Inside a robot's wrist, this gear turns the drive for the bend axis through 90°. Distances are from the point where the two axes cross.
- Mate: a straight bevel wheel, module 3, 28 teeth, 13 mm face. Ratio 1.4.
- Support: two angular-contact bearings, 45 × 75 × 16 mm, at 80 and 134 mm, preloaded by a KM9 nut (M45 × 1.5) from 150 mm.
- Drive: a splined shaft, 31 mm, module 1, that enters from behind as far as 182 mm.
- Another shaft runs through the middle. It turns in two bearings of 32 mm outside between 34 and 78 mm, and is 25.4 mm thick from there to 154 mm.
- Torque: 27 N m, peaks of 80. Speed: 1,500 rpm.
- Tooth flanks cannot be ground or lapped here.
- 3,000 a year.

With 28 teeth on the wheel and a ratio of 1.4, this gear has 20. At its mean radius of 26 mm, the 80 N m peak loads a tooth with 3.1 kN.

Gear, sleeve and spline hub are one piece, turned from heat-treated 42CrMo4. The teeth are milled, hardened by induction to 56 HRC and tumbled smooth, since no flank can be ground. At under 5 m/s that is good enough. Induction heats only the tooth end, so the spline stays true.

A 51.5 mm shoulder locates the first bearing; the ground 45 mm seat carries both, and the thread for the nut follows. The front bore takes the inner shaft's two bearings. Behind them it narrows to 27.2 mm, which clears that shaft by 0.9 mm all round.

The spline runs from 180 to 215 mm. It is cut on a gear shaper, since a broach cannot pass the 27.2 mm bore in front. There a 33 mm groove, 6 mm wide, gives the shaping cutter room to run out.

The model, in FreeCAD:

```python
"""J5 bevel pinion."""

import math
import FreeCAD as App
import Part
from FreeCAD import Vector


def polar(r, angle):
    return r * math.cos(math.radians(angle)), r * math.sin(math.radians(angle))


SPLINE_PLAY, BEVEL_PLAY = 0.03, 0.16  # backlash of a spline and of a bevel mesh
MODULE, TEETH, MATE, FACE = 3, 20, 28, 13
NECK_BEARINGS = (80, 134)
MITRE_FLOOR = 78
AXIS = Vector(0, 0, 1)


def stepped(z0, steps, out, chamfer=0.5):
    """A turned profile from steps (diameter, z at which it ends), with a chamfer on every outside corner."""
    points, z = [], z0
    for k, (d, end) in enumerate(steps):
        for at, way, n in ((z, 1, k - 1), (end, -1, k + 1)):
            drop = out * (d - steps[n][0]) / 2 if 0 <= n < len(steps) else 9
            c = min(chamfer, drop)
            points += [(d / 2 - out * c, at), (d / 2, at + way * c)][::way] if drop > 0 else [(d / 2, at)]
        z = end
    return [p for p, q in zip(points, points[1:] + [(-1, 0)]) if math.dist(p, q) > 1e-6]


def turn(profile):
    """The body of revolution of a turned profile (radius, z), with its seam in a tooth gap."""
    points = [Vector(r, 0, z) for r, z in profile]
    face = Part.Face(Part.makePolygon(points + points[:1]))
    face.rotate(Vector(0, 0, 0), AXIS, 5.5 * 360 / TEETH)
    return face.revolve(Vector(0, 0, 0), AXIS, 360)


def half_tooth(module, teeth, r, backlash):
    """Half the angle that a 20 degree involute tooth spans at radius r."""
    pitch, pressure = module * teeth / 2, math.radians(20)
    roll = math.acos(min(1, pitch * math.cos(pressure) / r))
    return math.degrees((math.pi * module / 2 - backlash) / (2 * pitch) + math.tan(pressure) - pressure - math.tan(roll) + roll)


def spline_outline(d):
    """The internal spline that takes a splined shaft of diameter d."""
    teeth, radii = round(d) - 2, (d / 2 - 2, d / 2 - 1.3, d / 2 - 0.6, d / 2 + 0.15)
    return [polar(r, k * 360 / teeth + way * half_tooth(1, teeth, r, -SPLINE_PLAY / 2)) for k in range(teeth) for way in (-1, 1) for r in radii[::-way]]


def spline_bore(d):
    return d - 3.8


def on_cone(height, back=0):
    """(radius, z) from the apex of a point that stands height modules over the pitch cone, back from the heel."""
    angle, reach = math.atan2(TEETH, MATE), MODULE * math.hypot(TEETH, MATE) / 2
    k, t = 1 - back / reach, height * MODULE
    return k * (reach * math.sin(angle) + t * math.cos(angle)), k * (reach * math.cos(angle) - t * math.sin(angle))


def bevel_blank(shank, inside, rim=2.2):
    """A bevel gear's turned profile: toe, tip cone, back cone, and the steps of its shank."""
    toe, heel, back = on_cone(0.9, FACE), on_cone(0.9), on_cone(-rim)
    outer = [toe, heel, (heel[0], heel[1] + 1), (back[0], back[1] + 1), (shank[0][0] / 2, back[1] + 1), *stepped(back[1] + 1, shank, 1)[2:]]
    return outer + stepped(toe[1], inside, -1)[::-1]


def bevel_gap(scale):
    """The outline, at scale times the heel's distance, of a tooth gap that lies on +x; its flanks run straight to the apex."""
    teeth = TEETH / math.cos(math.atan2(TEETH, MATE))
    pitch = Vector(on_cone(0)[0], 0, on_cone(0)[1])

    def point(height, way):
        (r, z), unrolled = on_cone(height), MODULE * (teeth / 2 + height)
        x, y = polar(r, way * (180 / teeth - half_tooth(MODULE, teeth, unrolled, BEVEL_PLAY / 2)) * unrolled / r)
        p = Vector(x, y, z)
        return p * (scale * pitch.dot(pitch) / p.dot(pitch))

    left, right = ([point(h, way) for h in (-1.25, -0.7, 0.2, 1.1)] for way in (1, -1))
    return Part.Wire([
        Part.Arc(left[3], left[2], left[1]).toShape(),
        Part.LineSegment(left[1], left[0]).toShape(),
        Part.LineSegment(left[0], right[0]).toShape(),
        Part.LineSegment(right[0], right[1]).toShape(),
        Part.Arc(right[1], right[2], right[3]).toShape(),
        Part.LineSegment(right[3], left[3]).toShape(),
    ])


def bevel_gaps():
    gap = Part.makeLoft([bevel_gap(k) for k in (0.45, 1.15)], True, True)
    return [gap.rotated(Vector(0, 0, 0), AXIS, (k + 0.5) * 360 / TEETH) for k in range(TEETH)]


def broached(d, z0, z1):
    points = [Vector(x, y, z0) for x, y in spline_outline(d)]
    return Part.Face(Part.makePolygon(points + points[:1])).extrude(Vector(0, 0, z1 - z0))


SMALL_FIT = 0.012
LOCKNUT_AT, PINION_TAIL = NECK_BEARINGS[1] + 16, 215
LOCKNUT_THREAD = (45, 1.5, LOCKNUT_AT + 2, LOCKNUT_AT + 12)  # for a KM9 nut
J5_PINION_SPLINE = (31, PINION_TAIL - 35, PINION_TAIL)
J5_PINION_RELIEF = (33, J5_PINION_SPLINE[1] - 6, J5_PINION_SPLINE[1])  # the shaping cutter runs out into it
J5_BEVEL_PINION = bevel_blank([(51.5, NECK_BEARINGS[0]), (45 + SMALL_FIT, LOCKNUT_AT - 2), (42.4, LOCKNUT_THREAD[2]), (45, LOCKNUT_THREAD[3]), (41, PINION_TAIL)],
                              [(32 - SMALL_FIT, MITRE_FLOOR), (spline_bore(31), J5_PINION_RELIEF[1]), (J5_PINION_RELIEF[0], J5_PINION_RELIEF[2]), (spline_bore(31), PINION_TAIL)], 1.5)

result = turn(J5_BEVEL_PINION).cut(bevel_gaps()).cut(broached(*J5_PINION_SPLINE))
Part.show(result)
```
